Job: hold two mica cards apart in the core of a wire-wound resistor, and leave room for two bare wires between them. Two spacers share the layer. Datum: centre of the cards, x across, y along.

- Cards: 50 x 204 mm, with legs at the corners from x = ±18 to ±25 and tips 1 mm long from x = ±20.5. Between the legs, from y = ±83 outwards, electrodes reach the wires' welds from both sides, so this room must stay open. 2 mm rivets pass at x = ±21.5, y = ±86 and ±91.
- Winding: taut round the cards at 47 wide, from y = -76.6 to +76.6. Its end turns must not wander outwards. The cards alone should bear its pull.
- First wire: 0.4 mm, straight through the centre at 10° to y, towards +x at +y. It grows when hot.
- Second wire: 0.4 mm, a hairpin entering from the +y end at x = ±10.5, with its bow at y = 76.6. It melts in a fault and needs room to bead up.
- About 400 °C. 40,000 a year.

Both wires are 0.4 mm thick, so 0.5 mm mica lets them lie free between the cards. It stands the heat, and is blanked with its rivet holes in one stroke.

One shape serves both places, the second turned by 180°. Its inner edge slants by 10° and stands 1 mm off the centre, so the pair leaves a channel 2 mm wide in which the straight wire can grow. At each end the inner part is cut back to y = 76.2 over a width of 36 mm. Beyond y = ±83 this keeps the room between the cards' legs open for the electrodes. The 6.8 mm inside that is the pocket for the hairpin at the +y end; at the other it is there so that the shape can be turned.

The outer edge lies flush with the cards at x = 23.5 along the winding, so it takes none of the pull. At y = ±76.6 it steps out to 25, and these shoulders stop the end turns. Two legs take four rivets.

The model, in CadQuery:

```python
"""Spacer. One of a pair, which leave a channel for the return wire between them, and a pocket for the link.

Its edge lies flush with the cards' neck, so that the cards bear the winding's pull. Its shoulders stop the end turns."""

from math import hypot, pi
import cadquery as cq

OHMS = 200
LENGTH = 216
SEAL_T = 5  # depth of each seal
MICA_T, PLATE_T, MICA_R = 0.5, 1, 0.5  # liners and spacers; end plates and combs; die-cut corners
BOX_L = LENGTH - 2 * (SEAL_T + PLATE_T)
CARD_W, CARD_T = 50, 0.7
NECK_W = 47
BAY_W, BAY_L = 36, 19  # between the legs, where the electrodes reach the welds from both sides
TENON_X = 20.5
RIVET_HOLE = 2.2
RIVET_X, RIVET_PITCH = 21.5, 5
PACK = 2 * CARD_T + MICA_T
BAY_Y = BOX_L / 2 - BAY_L
BRIDGE_L = 11
BRIDGE_Y = BAY_Y + BRIDGE_L / 2
RIVETS = [(i * RIVET_X, j * BRIDGE_Y + k * RIVET_PITCH / 2) for i in (-1, 1) for j in (-1, 1) for k in (-1, 1)]
RESISTIVITY = 1.09e-3  # NiCr 80/20, ohm mm
WIRE_D, PITCH = 0.35, 0.88
ON_CARD = (PACK + WIRE_D) / 2
WIRE_L = OHMS / RESISTIVITY * pi * WIRE_D**2 / 4  # 17.6 m
EDGE_R = hypot(ON_CARD, PITCH / 4)  # of a turn round the carrier's edge
TURNS = round(WIRE_L / (2 * (NECK_W + pi * EDGE_R)))  # 174
WOUND_L = TURNS * PITCH
RUN_D = 0.4
RETURN_SLANT, CHANNEL_W = 10, 2  # the return wire crosses to the other side, and has room to grow

pockets = (
    cq.Workplane("XY")
    .rarray(1, BOX_L, 1, 2)
    .rect(BAY_W, BOX_L - WOUND_L + 2 * RUN_D)
    .extrude(MICA_T)
    .edges("|Z")
    .fillet(MICA_R)
)
tenons = cq.Workplane("XY").rarray(1, BOX_L, 1, 2).rect(2 * TENON_X, 2 * PLATE_T).extrude(MICA_T)
rivet_holes = cq.Workplane("XY").pushPoints(RIVETS).circle(RIVET_HOLE / 2).extrude(MICA_T)
channel = (
    cq.Workplane("XY")
    .center(CHANNEL_W / 2 - CARD_W / 2, 0)
    .rect(CARD_W, 2 * BOX_L)
    .extrude(MICA_T)
    .rotate((0, 0, 0), (0, 0, 1), -RETURN_SLANT)
)
neck = (
    cq.Workplane("XY")
    .center(CARD_W, 0)
    .rect(2 * CARD_W - NECK_W, WOUND_L)
    .extrude(MICA_T)
    .edges("|Z")
    .fillet(MICA_R)
)

result = (
    cq.Workplane("XY")
    .rect(CARD_W, BOX_L)
    .extrude(MICA_T)
    .cut(pockets)
    .cut(tenons)
    .cut(rivet_holes)
    .cut(channel)
    .cut(neck)
)
```
